A drone's battery pack is held by a 15 mm strap, 2 mm thick. It lies across the deck, passes out through one of these guides at each side, and turns up round the pack. The guide keeps the strap in place and takes its pull.

Take the midpoint between two holes in the deck as datum, on the deck's top face, x outward, mm. The holes are 2.7 wide, at y = ±11.6, with M2.5 threaded posts under them. The pack's side stands at x = −3.5, and its bottom at least 2 above the deck.

A pilot pulls the strap tight with up to 50 N, upward and inward on the guide; the pack's own 10 N in flight is less. Dealers will see the strap changed many times, so edges mustn't wear through. Two to a drone makes 600 a year.

The strap pulls up on a narrow bar between two screws, again and again, so I mill the guide from aluminium 6061-T6 and anodise it.

The bar stands outboard of the screws, from x = 2.5 to 5.1, which leaves their heads open to the key. Under it is a slot 16 mm wide and 3 mm high for the 15 × 2 mm strap. Above the slot the bar is 2.6 × 3.5 mm. With 50 N spread over 16 mm, it sees 50 × 16 / 8 / (2.6 × 3.5² / 6) = 19 MPa from the upward pull, and about 25 MPa more from the equal inward one, far under the alloy's yield of about 275 MPa.

Two ears, 1.6 mm thick with a 3 mm radius, take the M2.5 screws. They reach in to x = −3 and stay clear of the pack. The bar's top slopes down at 30° to both ends. The part is tumbled after milling, which takes the edge off where the strap turns.

The part in build123d (millimetres):

```python
"""Strap guide."""

import math
from build123d import *

M25_CLEAR = 2.7
STRAP_SCREW = (24.5, 11.6)
GUIDE_X = (2.5, 5.1)  # from its screws
GUIDE_HALF, GUIDE_TOP_HALF = 15.5, 9.7
GUIDE_H, GUIDE_SLOPE = 6.5, 30
GUIDE_SLOT = (16, 3)
GUIDE_EAR_R, GUIDE_EAR_T = 3, 1.6


def polar(radius, angle, centre=(0, 0)):
    return centre[0] + radius * math.cos(math.radians(angle)), centre[1] + radius * math.sin(math.radians(angle))


def with_mirror(half):
    """Half of an outline, at the sketch's +x and from the bottom up, closed by its mirror image."""
    return [*half, *((-x, *rest) for x, *rest in reversed(half))]


def belt(wheels):
    """The face inside a belt laid anticlockwise round wheels (x, y, r); a negative r is a hollow, 0 a sharp corner."""
    runs = []
    for (x0, y0, r0), (x1, y1, r1) in zip(wheels, [*wheels[1:], wheels[0]]):
        heading = math.degrees(math.atan2(y1 - y0, x1 - x0) - math.asin((r1 - r0) / math.hypot(x1 - x0, y1 - y0)))
        runs.append((polar(r0, heading - 90, (x0, y0)), polar(r1, heading - 90, (x1, y1)), heading))
    with BuildSketch() as face:
        with BuildLine():
            for (start, end, heading), (onward, _, _) in zip(runs, [*runs[1:], runs[0]]):
                Line(start, end)
                if math.dist(end, onward) > 1e-6:
                    TangentArc(end, onward, tangent=polar(1, heading))
        make_face()
    return face.sketch


def guide_plan():
    inner, outer = GUIDE_X
    y, hollow, edge = STRAP_SCREW[1], 1.6, 0.5
    rear = [(outer - edge, GUIDE_HALF - edge, edge), (inner, GUIDE_HALF - edge, edge), (0, y, GUIDE_EAR_R), (inner - hollow, y - GUIDE_EAR_R - hollow - 0.1, -hollow)]
    return belt([*rear, *((x, -y, r) for x, y, r in reversed(rear))])


end_h = GUIDE_H - (GUIDE_HALF - GUIDE_TOP_HALF) * math.tan(math.radians(GUIDE_SLOPE))
with BuildPart() as guide:
    with BuildSketch(Plane.YZ.offset(GUIDE_X[0])):
        Polygon(*with_mirror([(GUIDE_HALF, 0), (GUIDE_HALF, end_h), (GUIDE_TOP_HALF, GUIDE_H)]), align=None)
    extrude(amount=GUIDE_X[1] - GUIDE_X[0])
    Box(2 * GUIDE_X[1], 2 * GUIDE_HALF, GUIDE_EAR_T, align=(Align.CENTER, Align.CENTER, Align.MIN))
    extrude(guide_plan(), GUIDE_H, mode=Mode.INTERSECT)
    Box(4 * GUIDE_X[1], GUIDE_SLOT[0], 2 * GUIDE_SLOT[1], mode=Mode.SUBTRACT)
    with Locations((0, STRAP_SCREW[1]), (0, -STRAP_SCREW[1])):
        Hole(M25_CLEAR / 2)

result = guide.part
```
